A sweeping robot's welded steel frame needs a cross member just ahead of its rear axle. It joins two side rails, 60 high, whose inner faces stand 780 apart, and lies level with them. Measured from its middle, two lengthwise rails, 40 wide and 60 high, butt against its rear face at 225 to each side and bring in the axle's load, up to 2,000 N each on a pothole. A 3 mm bulkhead is welded to its front face. The frame works in rain; 200 are needed a year.

The member is a beam, 780 long, loaded 165 from each end, so the bending moment is 2,000 × 165 = 330 N m. I use 40 x 60 x 3 tube in S235, standing on edge. At the vent hole its section modulus is about 8,100 mm³, which gives 41 MPa and leaves ample room for welds and fatigue. The 60 height matches the rails, so top and bottom faces run flush, and the flat front face takes the bulkhead without packing.

Both ends are sawn square, since they butt against flat rail sides. Once they are welded the tube is closed, so one 5.5 hole in the middle of its underside vents it during welding and powder coating, and drains it afterwards. It needs no other machining.

The part in CadQuery (millimetres):

```python
"""Middle member."""

import cadquery as cq

CLEAR = {3: 3.4, 4: 4.5, 5: 5.5, 6: 6.6, 8: 9, 10: 11, 12: 13}  # ISO 273 clearance holes

RAIL_W = 40
RAIL_H = 60
RAIL_X = 410

length = 2 * RAIL_X - RAIL_W
wall = 3

bore = (
    cq.Workplane("XY")
    .box(length, RAIL_W - 2 * wall, RAIL_H - 2 * wall)
    .edges("|X")
    .fillet(1)
)
member = (
    cq.Workplane("XY")
    .box(length, RAIL_W, RAIL_H)
    .edges("|X")
    .fillet(wall + 1)
    .cut(bore)
)

# vent and drain
drain = cq.Workplane("XY", origin=(0, 0, -RAIL_H / 2)).circle(CLEAR[5] / 2).extrude(6)
member = member.cut(drain)

result = member
```
